- Body of a locked lid on a drum-shaped dispenser; it carries a touch screen.
- Datum: the drum's axis. Z points out through the screen, 36° above the horizontal; y runs up the screen.
- Skin: radius 182 to x ±94.5, then sloping to 169.5 at ±111. Neighbouring panels end at 14.3° and 77.8° above the horizontal.
- Screen: 165 × 100 mm, M3 posts at (±63, ±33) ending at z 150.5.
- Bezel bosses, screwed from behind: (±88, −25, 171), (±88, 30, 171), (±70, 74, 157).
- Two 3 mm steel hinge arms, outer faces at x ±50, M3 threads at (y, z) (62, 134) and (88, 122.5).
- Lock bolt: 5.5 mm, x −64.5, radius 166.5, entering the front edge 21° off the y direction; up to 20 N.
- An ejector pushes with 14 N at (50, −42.5, 148).
- Status lamp, 3 mm, at (89, −41); screen cable plug.
- 3,000 a year.

The lid is at once a visible skin and a tray for the screen, so I mould both as one piece in PC-ABS, which is tough enough for a lid that gets dropped shut.

The skin is 3 mm thick. Behind it lies a well with 2.5 mm walls. Its floor runs from z 148 to 150.5, so the screen's posts land on it and the ejector meets its back.

Six hollow towers rise from the well to the bezel's bosses. Their cores keep the walls near 2 mm, and screws go up inside them from behind. Two ribs stand just outside the hinge arms and take the cross screws.

The bolt's hole is formed by a slide along y, 21° off the bolt's line. It is therefore 7.6 mm for a 5.5 mm bolt. Other slides form the holes in the hinge ribs; everything else opens along z.

A slot of 23 × 11 mm passes the screen's plug, and small openings serve the lamp and its lead.

The part in build123d (millimetres):

```python
"""Lid frame."""

import math
from build123d import *
from build123d.topology.one_d import topo_explore_connected_faces

def sin(a):
    return math.sin(math.radians(a))


def cos(a):
    return math.cos(math.radians(a))


def tan(a):
    return math.tan(math.radians(a))


def bearing(a, b):
    return math.degrees(math.atan2(b[1] - a[1], b[0] - a[0]))


DRUM_R, DRUM_Z, WALL = 182, 191, 3
BAND_X, RIM_X, RIM_R, OPENING_R = 94.5, 111, 169.5, 166.7  # middle band, and the rim where the chamfer ends
SEAM_LID = 14.5
SEAM_TOP = 77.5
SEAM, HINGE_SEAM = 0.15, 0.3  # half of a seam's gap, degrees
LID_FROM, LID_TO = SEAM_LID + SEAM, SEAM_TOP - HINGE_SEAM
LID_PULL = 36
DRAFT = 0.6
WALL_BLEND, SMALL_BLEND, ROOT_BLEND = 1.3, 1, 0.7  # inside corners of mouldings: half of a housing's wall, half of a wall of 2, and the roots of ribs and bosses
BEZEL_X = 93
WINDOW_X = 79
LAMP_Y = -41
LAMP_X = 89
TRAY_Z, TRAY_WALL, TRAY_KNEE, TRAY_END, TRAY_REAR_R = 148, 2.5, 45, 75, 160
BEZEL_SCREWS = [(s * x, y, z) for s in (-1, 1) for x, y, z in ((88, -25, 171), (88, 30, 171), (70, 74, 157))]
SCREEN_SCREWS = [(x, y) for x in (-63, 63) for y in (-33, 33)]
ARM_X, ARM_T, ARM_SCREWS = 47, 3, [(62, 134), (88, 122.5)]
LID_CABLE = (-33, 90)
LID_SLOT = (23, 11)  # takes the screen's plug
LOCK_R = 166.5
LOCK_RISE = 8
BOLT_HOLE = 7.6
BOLT_OFFSET = 0.35  # the hole's middle lies this far outward of the bolt's, so that the locked lid has only 0.5 of outward play there
PLATE_X = 55
SHEET = 1.5
PLATE_OUT = PLATE_X + SHEET
LUG_T = 2.6
M3_CLEAR = 3.4
ABOVE = (Align.CENTER, Align.CENTER, Align.MIN)
CUT, KEEP = Mode.SUBTRACT, Mode.INTERSECT


def facing(pull):
    """Frame of a panel: origin on the drum's axis, Z out through the angle pull."""
    return Pos(0, 0, DRUM_Z) * Rot(90 - pull, 0, 0)


def on_panel(angle, r, pull):
    return r * sin(angle - pull), r * cos(angle - pull)


def across(x, point=(0, 0), turn=0, way=1):
    """Frame at (y, z) on the plane x, with its Z to the right (way 1) or to the left (-1)."""
    return Plane.YZ.offset(x).location * Pos(*point) * Rot(0, 0, turn) * Rot(0 if way > 0 else 180, 0, 0)


def post(at, d, z0, z1, draft=0):
    """A round post of diameter d at z0, which narrows toward z1 by its draft."""
    top = d - 2 * abs(z1 - z0) * tan(draft)
    with BuildPart() as part:
        with Locations(Location((*at, z0), (0 if z1 > z0 else 180, 0, 0))):
            Cone(d / 2, top / 2, abs(z1 - z0), align=ABOVE) if draft else Cylinder(d / 2, abs(z1 - z0), align=ABOVE)
    return part.part


def pad(at, size, z0, z1, draft=DRAFT, corner=0):
    """A rectangular pad of that size at z0, which narrows toward z1 by its draft."""
    less = abs(z1 - z0) * tan(draft)
    with BuildPart() as part:
        for z, inset in ((z0, 0), (z1, less)):
            with BuildSketch(Plane.XY.offset(z)):
                with Locations(at):
                    w, h = size[0] - 2 * inset, size[1] - 2 * inset
                    RectangleRounded(w, h, corner) if corner else Rectangle(w, h)
        loft(ruled=True)
    return part.part


def outline(corners):
    """A polygon; a corner with a third number is rounded by it."""
    with BuildSketch() as sketch:
        Polygon(*[corner[:2] for corner in corners], align=None)
        for u, v, radius in [corner for corner in corners if len(corner) > 2]:
            fillet(sketch.vertices().sort_by_distance((u, v, 0))[0], radius)
    return sketch.sketch


def is_inside_corner(part, edge):
    at = edge @ 0.5
    normals = [Face(face).normal_at(at) for face in topo_explore_connected_faces(edge, part)]
    return len(normals) == 2 and normals[0].get_angle(normals[1]) > 20 and part.is_inside(at + (normals[0] - normals[1]) * 0.05)


def blend(builder, radius, where=lambda edge: True, among=Select.NEW):
    """Rounds the inside corners where the last feature meets the piece; among=Select.LAST takes a pocket's own corners."""
    corners = [edge for edge in builder.edges(among) if where(edge) and is_inside_corner(builder.part, edge)]
    fillet(sorted(corners, key=lambda edge: [round(v, 2) for v in edge.center()]), radius)


def bar(points, x0, x1):
    """A section in (Y, Z), drawn along X."""
    with BuildPart() as part:
        with BuildSketch(Plane.YZ.offset(x0)):
            add(outline(points))
        extrude(amount=x1 - x0, dir=(1, 0, 0))
    return part.part


def rod(point, d, x0, x1):
    """A round bar along X through (Y, Z)."""
    return across(0, point) * post((0, 0), d, x0, x1)


def round_drum(section, start, end, pull):
    """A section in (x, radius), swept round the drum's axis between two angles."""
    with BuildPart() as part:
        with BuildSketch(Plane((0, 0, 0), (1, 0, 0), (0, -cos(start - pull), sin(start - pull)))):
            Polygon(*section, align=None)
        revolve(axis=Axis((0, 0, 0), (-1, 0, 0)), revolution_arc=end - start)
    return part.part


def band(x, r0, r1, start, end, pull):
    return round_drum([(-x, r0), (x, r0), (x, r1), (-x, r1)], start, end, pull)


def both_sides(half):
    return half + [(-x, r) for x, r in reversed(half)]


def drum_edge(depth):
    """Half of the drum's outline in (x, radius), that far under its skin."""
    if not depth:
        return [(BAND_X, DRUM_R), (RIM_X - 0.1, RIM_R), (RIM_X, OPENING_R)]
    slope = bearing((BAND_X, -DRUM_R), (RIM_X - 0.1, -RIM_R))
    knee = BAND_X - depth * tan(slope / 2)
    return [(knee, DRUM_R - depth), (min(knee + (DRUM_R - depth - OPENING_R) / tan(slope), RIM_X - 0.6), OPENING_R)]


def drum(depth, start, end, pull, open_sides=False):
    """The solid drum, that far under its skin; open_sides carries it out through the rims."""
    edge = drum_edge(depth) + [(160, OPENING_R)] * open_sides
    return round_drum(both_sides(edge + [(edge[-1][0], 0)]), start, end, pull)


def drum_wall(start, end, pull):
    half = drum_edge(0) + drum_edge(WALL)[::-1]
    return round_drum(both_sides(half), start, end, pull)


def on_lid(angle, r):
    return on_panel(angle, r, LID_PULL)


def tray(inset=0):
    """The well in the lid that holds the screen."""
    corners = [on_lid(LID_FROM, 210), on_lid(LID_FROM, TRAY_Z / cos(LID_FROM - LID_PULL)), (TRAY_KNEE, TRAY_Z), on_lid(TRAY_END, TRAY_REAR_R), on_lid(TRAY_END, 210), (30, 230)]
    with BuildPart() as well:
        with BuildSketch(Plane.YZ):
            Polygon(*corners, align=None)
            if inset:
                offset(amount=-inset, kind=Kind.INTERSECTION)
        extrude(amount=100, both=True)
        add(pad((0, 0), (2 * (BEZEL_X + 0.4 + TRAY_WALL - inset) - 1.4, 400), 110, 240, -DRAFT), mode=KEEP)
        edges = well.edges().filter_by(lambda edge: min(end.Z for end in edge.vertices()) < TRAY_Z + WALL)
        floor = edges.filter_by(lambda edge: max(end.Z for end in edge.vertices()) < TRAY_Z + WALL)
        fillet(edges if inset == TRAY_WALL else floor, WALL_BLEND + TRAY_WALL - inset)
    return well.part


def lock_place():
    """Where the bolt meets the lid's front wall: Z along the bolt, Y toward the drum's axis."""
    return facing(LID_FROM) * Pos(-PLATE_OUT - LOCK_RISE, 0, LOCK_R) * Rot(-90, 0, 0)


def tower(x, y, z, inset):
    """Round, or drawn out into the side wall where it stands close to it."""
    out, width = 8 * (abs(x) > WINDOW_X), 10.4 - 2 * inset
    return pad((x + math.copysign(out / 2, x), y), (width + out, width), z - 1.25 * inset, 125, -DRAFT, width / 2 - 0.2)


def bolt_hole():
    return (facing(LID_PULL).inverse() * lock_place() * Pos(0, -BOLT_OFFSET, TRAY_WALL / 2)).position


with BuildPart() as lid:
    add(drum_wall(LID_FROM, LID_TO, LID_PULL))
    add(tray() & drum(1.5, LID_FROM - 2, LID_TO + 2, LID_PULL))
    blend(lid, ROOT_BLEND, lambda edge: abs(edge.center().X) > BAND_X + 1)
    add(tray(TRAY_WALL), mode=CUT)
    add(band(BEZEL_X + 0.45, DRUM_R - WALL - 0.4, 190, TRAY_END - 2, LID_TO + 1, LID_PULL), mode=CUT)  # the bezel's tail lies over the rear wall
    add([tower(*at, 0) & tray(1) for at in BEZEL_SCREWS])  # hollow towers
    blend(lid, SMALL_BLEND)
    for x, y, z in BEZEL_SCREWS:
        add(tower(x, y, z, 2), mode=CUT)
        add(post((x, y), M3_CLEAR, z - 3, z), mode=CUT)
    (y0, z0), (y1, z1) = ARM_SCREWS
    for side in (-1, 1):  # ribs for the hinge arms
        x = side * (ARM_X + ARM_T + 0.05 + LUG_T / 2)
        add(bar([(y0 - 5.5, z0 - 3), (y1 + 5.5, z1 - 8), (y1 + 6, z1 + 5.5), (y0 - 6, z0 + 10.5)], x - 3, x + 3) & pad((x, 80), (LUG_T - 0.25, 80), 110, 150, -DRAFT))
        blend(lid, ROOT_BLEND)
        add([rod(at, M3_CLEAR, x - 3, x + 3) for at in ARM_SCREWS], mode=CUT)
    add([post(at, M3_CLEAR, TRAY_Z - 1, TRAY_Z + 4) for at in SCREEN_SCREWS], mode=CUT)
    add(post((LAMP_X, LAMP_Y), 3.1, TRAY_Z - 1, TRAY_Z + 4), mode=CUT)  # status lamp
    add(pad((LAMP_X - 15, LAMP_Y), (16, 4), TRAY_Z - 1, TRAY_Z + 4, -1, 1.5), mode=CUT)  # its lead goes in here
    add(pad(LID_CABLE, LID_SLOT, 115, 140, -DRAFT, 4), mode=CUT)
    add(Pos(bolt_hole()) * Rot(-90, 0, 0) * post((0, 0), BOLT_HOLE, -4, 4), mode=CUT)

result = lid.part
```
